A vacuum chamber, about 100 kg with its pump, stands on four 30 mm legs inside a cabinet, on a floor laid across two 40 mm beams. From the chamber's axis, forward and to the right, the legs' M8 screws are at (-90, ±100) and (80, ±125), the beams' M6 threads at (-375, ±300) and (75, ±300), and a 12 mm gas union at (-396, -88); M5 screws hold contactors underneath at -211 and -139 forward, 0 and ±90 across, a drip tray at (-245, ±255) and (80, ±255), and a shield at -375, -155 and 65 forward, -216 across, while cables are tied down at (35, 220), (-85, 190) and (-180, -40). Cables and water hoses rise to electrodes up to 60 mm forward or back and 50 mm across, posts stand 105 mm forward, and hoses hang 421 mm behind; 40 are needed a year.

A flat plate does all of this without brackets: 516 x 640 x 10 mm, S235. It ends flush with the beams' outer sides, 2 mm short of the front posts and 8 mm short of the hoses behind.

The electrodes' cables and hoses need an opening, 160 x 144 mm with 15 mm corners. It leaves all four legs on solid plate, but only a strip 23 mm wide in front. Suppose that strip alone carried the front legs, 250 N each and 175 mm from the beam screws: 250 x 175/(23 x 10²/6) = 114 MPa, half the yield of S235. In 6 mm plate it would be 317 MPa, which is too much.

Ten millimetres also takes M5 threads directly, so the contactors, tray and shield need no nuts. Pairs of 6.6 mm holes take the cable ties.

The outline and opening are laser cut, and the small holes drilled and tapped. The plate is powder coated with its threads masked.

The model, in FreeCAD:

```python
"""Deck. The origin is on its upper face, 265 mm behind the chamber's axis; x is forward, y to the right as seen from the front, z up."""

import FreeCAD as App
import Part
from FreeCAD import Vector

CLEAR = {3: 3.4, 4: 4.5, 5: 5.5, 6: 6.6, 8: 9}  # clearance holes
DEPTH = 890
WIDTH = 710
POST = 75
FRONT_X = DEPTH / 2
SIDE_Y = WIDTH / 2
BAY_X = FRONT_X - POST
BAY_Y = SIDE_Y - POST
BEAM, DECK_T, DECK_REAR = 40, 10, -140
DECK_HOLES_X = (-110, 340)
DECK_TIES = [(300, 220), (180, 190), (85, -40)]
SHIELD_Y = -200
CHAMBER_X = 265
LEGS_AT = [(-90, -100), (-90, 100), (80, -125), (80, 125)]
VENT_OFF = 88
VENT_PIPE = (-131, -VENT_OFF)
DRIP_HALF = 268
DRIP_STRAPS_X = (20, 345)
DRIP_SCREW_IN = 13
SELECTORS_AT, SELECTOR_HOLES = [(90, y) for y in (-90, 0, 90)], (-36, 36)
BOTH = (-1, 1)


def block(x0, x1, y0, y1, z0, z1, r):
    """A box with its upright edges rounded."""
    box = Part.makeBox(x1 - x0, y1 - y0, z1 - z0, Vector(x0, y0, z0))
    upright = [e for e in box.Edges if abs(e.tangentAt(e.FirstParameter).z) > 0.9]
    return box.makeFillet(r, upright)


def rods(d, z0, z1, points):
    return [Part.makeCylinder(d / 2, z1 - z0, Vector(x, y, z0)) for x, y in points]


DECK_HOLES = [(x, j * (BAY_Y + BEAM / 2)) for j in BOTH for x in DECK_HOLES_X]
SHIELD_HOLES = [(x, SHIELD_Y - 16) for x in (-110, 110, 330)]
DRIP_HOLES = [(x, j * (DRIP_HALF - DRIP_SCREW_IN)) for j in BOTH for x in DRIP_STRAPS_X]


def make_deck():
    deck = block(DECK_REAR - 8, BAY_X - 2, -BAY_Y - BEAM, BAY_Y + BEAM, -DECK_T, 0, 5)
    cuts = [block(CHAMBER_X - 80, CHAMBER_X + 80, -72, 72, -DECK_T, 0, 15)]  # for the electrodes' cables and hoses
    cuts += rods(CLEAR[6], -DECK_T, 0, DECK_HOLES)
    cuts += rods(CLEAR[8], -DECK_T, 0, [(CHAMBER_X + x, y) for x, y in LEGS_AT])
    cuts += rods(5, -DECK_T, 0, SHIELD_HOLES + DRIP_HOLES + [(x + dx, y) for x, y in SELECTORS_AT for dx in SELECTOR_HOLES])
    cuts += rods(12.5, -DECK_T, 0, [VENT_PIPE])
    cuts += rods(CLEAR[6], -DECK_T, 0, [(x, y + j * 7) for x, y in DECK_TIES for j in BOTH])
    return deck.cut(Part.makeCompound(cuts))


result = make_deck()
Part.show(result)
```
